The air and signal units of a robot gripper need one upright panel, where a fitter can reach them all from the front. It is carried from behind by a 60 mm square tube; take that tube's centre as datum, x to the right and y up.

All units are held by M6 screws:
- valve terminal, 2.3 kg, at (-40, 306), screws 260 mm apart
- signal module, 1.4 kg, at (0, 193), screws 340 mm apart
- filter regulator, 0.65 kg, at (-356, 48), and pressure regulator, 0.45 kg, at (-222, 48), screws 92 mm apart

Each pair of screws lies level. A conduit arm, 52 mm high, is welded to the left edge at x = -186, centred at y = 202. The gripper jolts at up to 5 g. 200 a year.

All units screw on from the front, so the stand can be a flat plate without a bend: S235, 6 mm, laser-cut, with its threads drilled and tapped in a jig and painted after welding. Six millimetres give an M6 thread six turns, so no nuts are needed behind.

The outline follows the units and drops the rest, since the robot carries every kilogram. The middle is 372 mm wide for the module's screws. The head narrows to 291 mm for the terminal. A wing 82 mm high runs out to x = -420 for the two regulators, and both air units sit on it side by side, in the order in which the air passes.

At the foot a tongue 90 mm wide covers the tube with 15 mm to spare at each side for the weld. The left edge is straight where the conduit arm meets it. A window of 130 x 60 mm is cut above the tongue.

The part in CadQuery (millimetres):

```python
"""Valve stand. The origin lies on the back face, 70 mm above the centre of the tube; x is to the right, y up, and the units sit on the front face, z = 6."""

import cadquery as cq

t = 6
valve_at, module_at = (-40, 236), (0, 123)
valve_bolts, module_bolts = [(-130, 0), (130, 0)], [(-170, 0), (170, 0)]
filter_at, regulator_at, regulator_bolts = (-356, -22), (-222, -22), [(-46, 0), (46, 0)]

# corners (x, y, radius)
corners = [
    (-420, -66, 10),
    (-90, -66, 20),
    (-45, -110, 8),
    (45, -110, 8),
    (186, 60, 20),
    (186, 180, 10),
    (105, 180, 10),
    (105, 274, 10),
    (-186, 274, 10),
    (-186, 16, 15),
    (-420, 16, 10),
]


def on(place, pattern):
    return [(place[0] + x, place[1] + y) for x, y in pattern]


valve_stand = cq.Workplane("XY").polyline([(x, y) for x, y, _ in corners]).close().extrude(t)
for x, y, radius in corners:
    valve_stand = valve_stand.edges(cq.selectors.NearestToPointSelector((x, y, t / 2))).fillet(radius)

window = cq.Workplane("XY", origin=(0, 22, 0)).rect(130, 60).extrude(t).edges("|Z").fillet(20)

taps = (
    cq.Workplane("XY")
    .pushPoints(
        on(valve_at, valve_bolts)
        + on(module_at, module_bolts)
        + on(filter_at, regulator_bolts)
        + on(regulator_at, regulator_bolts)
    )
    .circle(6 / 2)
    .extrude(t)
)

result = valve_stand.cut(window).cut(taps)
```
